A toy dog wears a collar with a bone-shaped name tag, and a magnetic leash stands on it. Datum: the centre of the neck's stem, y up.

- The collar is trapped in a 3.4 mm gap between head and neck, which both fall back from about 8 mm above the datum and leave room there for a wider boss. Through it passes a spigot 8.8 mm wide, reaching 6.6 mm up, with its upper corners rounded to 2.5 mm. Downward it reaches 6.6 mm at the head, and its underside slopes up to 2.9 mm at the neck. The collar may not turn on it.
- A bought magnet, 5 mm across and 3 mm thick, faces up. It must never come out.
- The leash ends in a 4 mm steel peg that projects 2 mm from a 7 mm foot. The peg should turn freely, take the pull when the dog is led, and rock out on overload.
- The tag hangs in front of the chest and takes a film label 0.15 mm thick.
- A child may pull the tag with 67 N.

Make it in one piece if possible, for 200,000 toys a year.

The magnet decides the process. A pressed or cemented magnet could work loose, so the collar is injection moulded round it, in soft PVC. The melt is at about 180 °C, and an ordinary neodymium magnet bears only 80 °C, so it goes in unmagnetised and is magnetised in the finished collar. The mould holds the magnet on two blades and under a pin. The openings they leave are about 2.8 × 3.2 mm and 1.2 mm across, too small for a 5 mm magnet.

Above the magnet lies 1 mm of PVC, then a cup 4.2 mm across and 2 mm deep. Its wall takes the leading force, and it is shallow enough for the peg to rock out. The boss round it is 7.4 mm across, so the leash's foot rests on its rim. It begins 8.2 mm above the datum, where head and neck have fallen back.

The ring is 21 mm across and 3.2 mm thick. Its opening, 9 × 13.4 mm, follows the spigot at its deepest and keeps the collar from turning.

Ring, strap and tag are one piece. The strap is 8 mm wide and steps forward to the tag. On the slope it is 1.5 mm thick, so 67 N gives 67/12 = 5.6 MPa once the strap has pulled straight, and soft PVC bears 10 MPa or more. A stiff grade won't do: there the 4.1 mm step would bend the strap's root, 8 × 1.6 mm, with 67 × 4.1 = 275 N mm, and 275/3.4 is about 80 MPa. The tag, 18.2 × 9.8 mm, has a recess 0.3 mm deep that keeps the label's edge below the rim.

The part in build123d (millimetres):

```python
"""Collar. Ring, strap and tag in one; z = 0 is its back, y is up."""

import math
from build123d import *

RIB = 1.2
FIT = 0.2
DRAFT = 0.7
MAGNET_COVER = 1
SLIP = 0.2
LEAD_IN = 0.3
CHAMFER = 0.2
SPIGOT = (8.8, 6.6, 2.5)
COLLAR_D, COLLAR_W = 21, 3.2
LEASH_MAGNET, MAGNET_AT, CUP_DEPTH = (5, 3), 9.2, 2  # the magnet holds the leash's peg with 1 N, in a cup so shallow that it rocks out on overload
LEASH_SEAT = MAGNET_AT + LEASH_MAGNET[1] + MAGNET_COVER
TAG_DROP, TAG_AHEAD, TAG_T, TAG_STRAP = 29.2, 4.4, 2.6, 8
TAG_LOBES, TAG_LOBE_R, TAG_WAIST = (12.4, 4), 2.9, 6.2
LABEL_EDGE = 1.1
LABEL_SUNK = 0.3
STRAP_BENDS = (-COLLAR_D / 2 - 3, TAG_WAIST / 2 - TAG_DROP + 1.4)
SLUG_D = 4


def toward(angle, length=1.0):
    return Vector(length * math.cos(math.radians(angle)), length * math.sin(math.radians(angle)))


COLLAR_MAGNET = Pos(0, MAGNET_AT, COLLAR_W / 2) * Rot(-90, 0, 0)


def post(at, d, start, end, draft=DRAFT):
    """A round boss or core pin along z: d across at start, growing with the draft toward end."""
    x, y = tuple(at)[:2]
    return Solid.make_cone(d / 2, d / 2 + abs(end - start) * math.tan(math.radians(draft)), abs(end - start), Plane((x, y, start), x_dir=toward(50), z_dir=(0, 0, end - start)))


def rib(at, turn, size, start, end, draft=DRAFT):
    """A straight rib or core blade along z: size at start, growing with the draft toward end."""
    grow = 2 * abs(end - start) * math.tan(math.radians(draft))
    ends = [Wire.make_rect(size[0] + more, size[1] + more, Plane((*tuple(at)[:2], z), toward(turn), (0, 0, 1))) for z, more in ((start, 0), (end, grow))]
    return Solid.make_loft(ends, ruled=True)


def bore(at, d, mouth, floor):
    """A blind round seat along z, with a lead-in at its mouth."""
    inward = math.copysign(1, floor - mouth)
    return post(at, d, floor, mouth) + post(at, d - 0.2, mouth + inward * (LEAD_IN + 0.1), mouth - inward, 45)


def bone(inset=0.0):
    with BuildSketch() as outline:
        Rectangle(TAG_LOBES[0], TAG_WAIST - 2 * inset)
        with GridLocations(*TAG_LOBES, 2, 2):
            Circle(TAG_LOBE_R - inset * 0.8)
        fillet(outline.vertices().filter_by(lambda v: abs(v.X) < TAG_LOBES[0] / 2), 2)
        fillet(outline.vertices().filter_by(lambda v: abs(v.Y) < 0.1), 1.5)
    return outline.sketch


def leash_cup():
    """The cup for the leash's peg, and under it the hole of the pin that holds the magnet down in the mould."""
    seat = LEASH_SEAT - MAGNET_AT
    return (bore((0, 0), SLUG_D + FIT, seat + CUP_DEPTH, seat) + post((0, 0), 1.2, LEASH_MAGNET[1] - 0.2, seat + 0.2)).moved(COLLAR_MAGNET)


def plain_round(d, length):
    with BuildPart() as piece:
        Cylinder(d / 2, length, align=(Align.CENTER, Align.CENTER, Align.MIN))
        chamfer(piece.edges().filter_by(GeomType.CIRCLE), CHAMFER)
    return piece.part


def make_leash_magnet():
    return plain_round(*LEASH_MAGNET)


middle = [(STRAP_BENDS[0] + 4.5, COLLAR_W / 2), (STRAP_BENDS[0], COLLAR_W / 2), (STRAP_BENDS[1], TAG_AHEAD + TAG_T / 2), (STRAP_BENDS[1] - 2.5, TAG_AHEAD + TAG_T / 2)]
d, high = LEASH_MAGNET
with BuildPart() as tag:
    with BuildSketch(Plane((0, -TAG_DROP, TAG_AHEAD))):
        add(bone())
    extrude(amount=TAG_T)
    fillet(tag.edges().group_by(Axis.Z)[0] + tag.edges().group_by(Axis.Z)[-1], 0.6)
    with BuildSketch(Plane((0, -TAG_DROP, TAG_AHEAD + TAG_T))):
        add(bone(LABEL_EDGE - 0.15))
    extrude(amount=-LABEL_SUNK, mode=Mode.SUBTRACT)
with BuildPart() as collar:
    Cylinder(COLLAR_D / 2, COLLAR_W, align=(Align.CENTER, Align.CENTER, Align.MIN))
    fillet(collar.edges().filter_by(GeomType.CIRCLE), 1)
    add(plain_round(d + 2 * RIB, high + 2 * MAGNET_COVER + CUP_DEPTH).moved(COLLAR_MAGNET * Pos(0, 0, -MAGNET_COVER)))  # the boss for magnet and cup
    with BuildSketch(Plane.YZ):
        Polygon(*((y, z + 0.8) for y, z in middle), *((y, z - 0.8) for y, z in middle[::-1]), align=None)
    extrude(amount=TAG_STRAP / 2, both=True)
    add(tag.part)
    with BuildSketch() as key:
        Rectangle(SPIGOT[0] + SLIP, 2 * SPIGOT[1] + SLIP)
        fillet(key.vertices().group_by(Axis.Y)[-1], SPIGOT[2])
    extrude(amount=COLLAR_W, mode=Mode.SUBTRACT)
    add([make_leash_magnet().moved(COLLAR_MAGNET), leash_cup()], mode=Mode.SUBTRACT)
    for s in (-1, 1):  # left by the stepped blades that cradle the magnet's flank and carry its lower face in the mould
        add(rib((0, MAGNET_AT + 0.3), 0, (2.8, 3.2), COLLAR_W / 2 + s * (COLLAR_W / 2 + 0.1), COLLAR_W / 2 + s * d), mode=Mode.SUBTRACT)

result = collar.part
```
